The fixed core of a wheel-hub drive: motor inside, wheel turning round it.

Datum: the inboard mounting face; lengths run outward.
- Four M6 screws come from inboard on a 112 mm circle. The end cover's spigot is 101 x 3 mm and takes three M3 screws on a 93 mm circle.
- Stator 85 mm across, bonded, from 8.5 to 21.5 mm; its coils, 81 mm across, reach 27 mm.
- Rotor bearing, 28 x 8 mm, from 22 mm.
- The wheel's bearing, bore 90 mm, sits outside from 22 to 35 mm.
- At 37.5 mm: three pressed 8 mm gear pins on a 24 mm radius and, midway between them, three M6 screws on a 32 mm radius. Turning gears begin at 38 mm.
- Loads: about 510 N sideways on each pin, at 44.5 mm; 50 N m of tilting at the mounting face.
- Motor heat must get out. Wheel spray.
- Yearly need: 600.

The housing must hold four round seats true to one axis and lead heat away from the stator. I cast it in A356 in a metal die, which 600 a year can bear, and turn all the seats.

The flange is 128 mm across and 12 mm thick, which gives the M6 screws two diameters of thread. The barrel is 96 mm, 5.5 mm thick around the stator. The 90 mm bearing seat starts at 22 mm, just past the stator's end. There the inside narrows from 85 to 82.6 mm, still clear of the coils, so 3.7 mm of wall stands under the bearing instead of 2.5.

The outer wall is 9.5 mm thick and takes the pins and screws. A pin's 510 N, 7 mm outside the wall, presses on 9 mm of hole with about 60 MPa at its mouth, even if nothing holds the pin's free end. An inner boss forms the rotor bearing's seat, and a 23 mm hole beyond it lets the shaft through.

The part in build123d (millimetres):

```python
"""Hub housing."""

import math
from build123d import *

STATOR_D = 85
STATOR_SEAT_D, WINDING_ROOM_D = STATOR_D + 0.05, 82.6  # bonded seat
MODULE = 0.8
SUN_TEETH = 12
PLANET_TEETH = 48
PLANET_R = MODULE * (SUN_TEETH + PLANET_TEETH) / 2
B608 = (8, 22, 7)
B6001 = (12, 28, 8)
B6818 = (90, 115, 13)
H7 = 0.012
ROTOR_SEAT = B6001[1] + H7
BARREL_SEAT_D = B6818[0] - 0.02
BEARING_LIP_D, BEARING_BOSS_D = 23, 36  # round the rotor's bearings
MOUNT_ANGLES = (45, 135, 225, 315)
HOUSING_FLANGE_D, HOUSING_FLANGE_T, HOUSING_D, HOUSING_PCD = 128, 12, 96, 112
REAR_STACK, HOUSING_FLOOR, HOUSING_END = 21.5, 28, 37.5
END_COVER_D = 101
END_COVER_T = 3
END_PCD = 93
END_ANGLES = (75, 180, 285)
END_TAP_DEEP = 7.5
REAR_ROTOR_BEARINGS = (-12, 22)
PLANET_ANGLES = (0, 120, 240)
PILLAR_R = 32
PILLAR_ANGLES = (60, 180, 300)
RING_BEARING = 22
UP = (Align.CENTER, Align.CENTER, Align.MIN)


def tan(degrees):
    return math.tan(math.radians(degrees))


def polar(radius, angle):
    return radius * math.cos(math.radians(angle)), radius * math.sin(math.radians(angle))


def circle_of(pcd, angles, z=0):
    return [(*polar(pcd / 2, a), z) for a in angles]


def corners(section):
    """A closed lathe section of (diameter, z) or (diameter, z, edge), where edge is a chamfer, or a radius if negative, as (radius, z, arc that leads there)."""
    points, path = [Vector(p[0] / 2, p[1]) for p in section], []
    for k, (point, given) in enumerate(zip(points, section)):
        if len(given) == 2:
            path.append((point.X, point.Y, 0))
            continue
        back, ahead = (points[k - 1] - point).normalized(), (points[(k + 1) % len(points)] - point).normalized()
        leg = given[2] if given[2] > 0 else -given[2] / tan(back.get_angle(ahead) / 2)
        start, end = point + back * leg, point + ahead * leg
        path += [(start.X, start.Y, 0), (end.X, end.Y, 0 if given[2] > 0 else math.copysign(given[2], ahead.cross(back).Z))]
    return path


def section_sketch(section):
    path = corners(section)
    with BuildSketch(Plane.XZ) as sketch:
        with BuildLine():
            for start, end in zip(path, path[1:] + path[:1]):
                if end[2]:
                    RadiusArc(start[:2], end[:2], -end[2])
                else:
                    Line(start[:2], end[:2])
        make_face()
    return sketch.sketch


def bores(diameter, places, along, length):
    """Round bars to cut holes with, from each place along a direction."""
    with BuildPart() as bars:
        with Locations(*[Plane(p, z_dir=along).location for p in places]):
            Cylinder(diameter / 2, length, align=UP)
    return bars.part


HOUSING_BOSS = REAR_ROTOR_BEARINGS[1] + 0.5
HOUSING_SECTION = [(BEARING_LIP_D, HOUSING_END), (BARREL_SEAT_D, HOUSING_END, 1), (BARREL_SEAT_D, RING_BEARING, -0.4), (HOUSING_D, RING_BEARING, 0.3), (HOUSING_D, HOUSING_FLANGE_T, -1), (HOUSING_FLANGE_D, HOUSING_FLANGE_T, 1), (HOUSING_FLANGE_D, 0, 0.5), (END_COVER_D, 0, 0.4), (END_COVER_D, END_COVER_T),
                   (STATOR_SEAT_D, END_COVER_T, 0.5), (STATOR_SEAT_D, REAR_STACK), (WINDING_ROOM_D, REAR_STACK), (WINDING_ROOM_D, HOUSING_FLOOR, -0.8), (BEARING_BOSS_D + 0.8, HOUSING_FLOOR, -1), (BEARING_BOSS_D, HOUSING_BOSS),
                   (ROTOR_SEAT, HOUSING_BOSS, 0.4), (ROTOR_SEAT, REAR_ROTOR_BEARINGS[1] + B6001[2]), (BEARING_LIP_D, REAR_ROTOR_BEARINGS[1] + B6001[2])]

with BuildPart() as housing:
    revolve(section_sketch(HOUSING_SECTION), Axis.Z)
    with Locations(*circle_of(HOUSING_PCD, MOUNT_ANGLES)):
        Hole(6 / 2, 100)  # M6
    add(bores(3, circle_of(END_PCD, END_ANGLES, END_COVER_T), (0, 0, 1), END_TAP_DEEP), mode=Mode.SUBTRACT)  # M3
    add(bores(B608[0], circle_of(2 * PLANET_R, PLANET_ANGLES, HOUSING_END), (0, 0, -1), HOUSING_END - HOUSING_FLOOR), mode=Mode.SUBTRACT)
    add(bores(6, circle_of(2 * PILLAR_R, PILLAR_ANGLES, HOUSING_END), (0, 0, -1), HOUSING_END - HOUSING_FLOOR), mode=Mode.SUBTRACT)  # M6

result = housing.part
```
